A cable conduit leaves a robot's turning column and swings up beside its arm. One bracket must hold it at two points. Coordinates are from the column's axis and the floor, in mm.

- Mounting: a machined iron pad at z = 333, from x = -185 to -100 and y = -165 to -60. It may be tapped M8, 14 deep.
- Conduit: 30 across, in two bought clamps. Each has a base of 74 x 22, two M4 screws 60 apart along its length, and holds the conduit square to that length with its axis 22 above the seat.
- First point: (-245, -134, 359), conduit along y.
- Second point: (-163, -232, 381), conduit parallel to the xz plane, rising at 28° toward +x.
- Pull of the conduit: up to 100 N at either point, any direction.
- Factory air, some splashing. 800 a year.

The two clamp seats are square to each other: one level at z = 337, one upright at y = -254. A single sheet with one bend gives both. It is 4 mm mild steel, laser-cut, bent and powder-coated.

The level seat lies exactly one sheet thickness above the pad, so the floor of the bracket bolts down flat with two M8 and runs on to the first clamp. The upright wall follows the slope of the second clamp and is cut low behind it.

The worst pull is 100 N at the second clamp, upward and leaning toward +y. The conduit's axis is 86 mm beyond the screws there and 46 above the middle of the sheet, which makes a lever of 97.5 mm. Only 53 mm of the floor's width lies on the pad, and the two holes leave 35 of it. This bends the sheet to 9,750 / 93 = 105 MPa, less than half of the 235 MPa at which mild steel yields.

The M4 screws thread straight into the sheet. Four millimetres gives more than five turns, so there are no loose nuts to hold behind it.

CAD program (CadQuery, mm):

```python
"""Turret bracket."""

import math
import cadquery as cq

COVER_SHEET = 4
CLEARANCE = {3: 3.4, 4: 4.5, 5: 5.5, 6: 6.6, 8: 9, 10: 11, 12: 13.5, 14: 15.5, 20: 22}
DECK = 333
CLAMP_SPAN = 30
BRACKET_THICK, BRACKET_END = COVER_SHEET, -258
BRACKET_FLOOR = [(-132, BRACKET_END + 8), (-132, -118), (-284, -118), (-284, -150), (-262, -170), (-262, BRACKET_END + 8)]
BRACKET_WALL = [(-262, DECK + 8), (-132, DECK + 8), (-132, 356), (-162, 418), (-196, 410), (-222, 374), (-262, 374)]
BRACKET_BOLTS = [(-170, -146), (-146, -146)]
BRACKET_CLAMPS = [((-245, -134), 0), ((-163, 381), 118)]  # middle, and the angle of the line through its screws


def make_floor():
    middle, angle = BRACKET_CLAMPS[0]
    return (
        cq.Workplane("XY", origin=(0, 0, DECK))
        .polyline(BRACKET_FLOOR).close()
        .extrude(BRACKET_THICK)
        .edges("|Z").edges("not <Y").fillet(6)
        .faces(">Z").workplane(origin=(0, 0, 0))
        .pushPoints(BRACKET_BOLTS).hole(CLEARANCE[8])
        .faces(">Z").workplane(origin=(0, 0, 0))
        .center(*middle).polarArray(CLAMP_SPAN, angle, 360, 2).hole(4)
    )


def make_wall():
    middle, angle = BRACKET_CLAMPS[1]
    return (
        cq.Workplane("XZ", origin=(0, BRACKET_END, 0))
        .polyline(BRACKET_WALL).close()
        .extrude(-BRACKET_THICK)
        .edges("|Y").filter(lambda e: e.Center().z > 360).fillet(6)
        .edges("|Y and >X").edges(">Z").fillet(4)
        .faces("<Y").workplane(origin=(0, 0, 0))
        .center(*middle).polarArray(CLAMP_SPAN, angle, 360, 2).hole(4)
    )


def make_bend():
    y, z = BRACKET_END + 8, DECK + 8
    inner = 8 - BRACKET_THICK
    slant = math.sqrt(0.5)
    return (
        cq.Workplane("YZ", origin=(BRACKET_WALL[0][0], 0, 0))
        .moveTo(y - 8, z)
        .threePointArc((y - 8 * slant, z - 8 * slant), (y, z - 8))
        .lineTo(y, z - inner)
        .threePointArc((y - inner * slant, z - inner * slant), (y - inner, z))
        .close()
        .extrude(BRACKET_WALL[1][0] - BRACKET_WALL[0][0])
    )


def make_turret_bracket():
    return make_bend().union(make_floor()).union(make_wall())


result = make_turret_bracket()
```
